- A stop along the rear edge of an engraver's table: flat plates are pushed against it and read off along it in quarter inches (6.35 mm).
- Datum: the table's rear left top corner; x runs right.
- Table: 254 mm wide, 14 thick, flat rear face with three M4 holes at x 25.4, 127 and 228.6, 7 below the top.
- Thumbscrews: M4, with a shoulder 8 in diameter and 10 long under a 12.5 mm head.
- A second stop runs along the left edge, 12.7 wide outside the table; its end at the corner should be closed off.
- Plates are 0.5 to 2.5 mm thick, and the stop should be set level with them by hand.
- A vise may press the work on it with 400 N.
- Brass chips, dry. 400 a year.

This can be a length of standard angle, 12.7 × 12.7 × 3.2 mm in 6063, sawn to 266.7. The extra 12.7 runs past the corner and closes the left stop's end.

One leg lies on the table's rear face and the other points backward at the top, as the scale. Three upright slots, 4.5 wide and 6 high, let the 4 mm screws shift by 2 mm, so the top edge goes from 0.5 to 2.5 above the table. The 10 mm shoulders carry the thumbscrew heads just beyond the 12.7 leg, where fingers reach them.

Fully raised, with 400 N at its top edge, the angle pries about its lower edge: 400 × 12.7 / 3.2 = 1,590 N. Even on a single M4 screw that is only 180 MPa.

The marks are milled 0.3 deep and 1 wide, 7 mm long at each inch, 4.5 at the half and 3 at the quarters. The guide is anodised black.

CAD program (CadQuery, mm):

```python
"""Rear guide."""

import cadquery as cq

CLEAR = {2: 2.4, 2.5: 2.7, 3: 3.4, 4: 4.5, 5: 5.5}
X_TRAVEL = 254
TABLE_T = 14
GUIDE, GUIDE_T, GUIDE_UP = 12.7, 3.2, 1
TICK_STEP, TICK_W, TICK_DEEP, TICK_LONG = 6.35, 1, 0.3, (7, 3, 4.5, 3)
REAR_THUMBS = (-101.6, 0, 101.6)

THUMB_DOWN = TABLE_T / 2 + GUIDE_UP


def ticks(length):
    """Quarter-inch marks from the home corner: place and length."""
    return [(k * TICK_STEP, TICK_LONG[k % 4]) for k in range(1, round(length / TICK_STEP))]


def edge_guide(start, end, marks, thumbs):
    """An angle along x: its face is y = 0, its top z = 0."""
    guide = (
        cq.Workplane("YZ")
        .workplane(offset=start)
        .polyline([(0, 0), (0, -GUIDE), (GUIDE_T, -GUIDE), (GUIDE_T, -GUIDE_T), (GUIDE, -GUIDE_T), (GUIDE, 0)])
        .close()
        .extrude(end - start)
    )
    grooves = cq.Workplane("XY")
    for x, length in marks:
        grooves = grooves.moveTo(x, 0).slot2D(2 * length, TICK_W, 90)
    # the slots let the guide be set level with the work
    slots = (
        cq.Workplane("XZ")
        .pushPoints([(x, -THUMB_DOWN - 0.5) for x in thumbs])
        .slot2D(1.5 + CLEAR[4], CLEAR[4], 90)
        .extrude(-GUIDE_T)
    )
    return guide.cut(grooves.extrude(-TICK_DEEP)).cut(slots)


REAR_GUIDE = (-GUIDE, X_TRAVEL, ticks(X_TRAVEL), [X_TRAVEL / 2 + x for x in REAR_THUMBS])

result = edge_guide(*REAR_GUIDE)
```
